In a motor's holding brake, this part carries two friction rings, 56 mm outside, 48 mm inside and 1 mm thick, one bonded to each face, and passes their 5.1 Nm to the shaft. It slides a few tenths of a millimetre along a hub with 20 straight-flanked teeth, each flank 24° off the tooth's middle line, 28 mm at the root and 31.6 mm at the tip, while three 5.2 mm posts on a 62 mm circle about the same axis stand close round it. The room is dry but can see condensation, and 50,000 are needed a year.

Everything here is flat, so a 1 mm sheet does the job. At the teeth's mean radius of 14.9 mm, 5.1 Nm is 342 N. The teeth overlap by 1.6 mm, of which the rounded corners leave 1.25 mm of straight flank to bear. Spread over twenty teeth, that is about 14 MPa, and still modest if only half of them bear.

I use 430 stainless: it resists rust without plating, which would eat into the spline's play and come between steel and bond. A compound die cuts the spline and the rim in one stroke, so the disc runs true to the hub.

The spline has 0.18 mm of radial room at root and tip and 0.1 mm at each flank, so the disc slides freely when the brake opens. The rim is 56 mm, flush with the friction rings, and clears the posts by 0.4 mm. Tumbling takes off the burrs that would catch on the hub.

The model, in CadQuery:

```python
"""Disc carrier."""

import math
import cadquery as cq

DISC_D = 56
CARRIER_T = 1
SPLINES = 20
SPLINE_ROOT_D = 28
SPLINE_TIP_D = 31.6
SPLINE_PLAY = 0.09


def polar(r, angle):
    return r * math.cos(math.radians(angle)), r * math.sin(math.radians(angle))


def slope(depth, degrees):
    return depth * math.tan(math.radians(degrees))


def spline_outline(play=0):
    """Straight-flanked spline of the brake hub, each flank 24 degrees off its tooth's middle line; play widens it for the disc."""
    root, tip, pitch = SPLINE_ROOT_D / 2 + 2 * play, SPLINE_TIP_D / 2 + 2 * play, 360 / SPLINES
    flank = math.degrees(slope((SPLINE_TIP_D - SPLINE_ROOT_D) / 4, 30) / tip)
    half = pitch / 4 + math.degrees(play / 4 / tip)
    tooth = [(root, -half - flank), (tip, -half + flank), (tip, half - flank), (root, half + flank)]
    points = [polar(r, a + pitch * k) for k in range(SPLINES) for r, a in tooth]
    return cq.Workplane("XY").polyline(points).close()


spline = spline_outline(SPLINE_PLAY).extrude(CARRIER_T).edges("|Z").fillet(0.4)
carrier = cq.Workplane("XY").circle(DISC_D / 2).extrude(CARRIER_T).cut(spline)

result = carrier
```
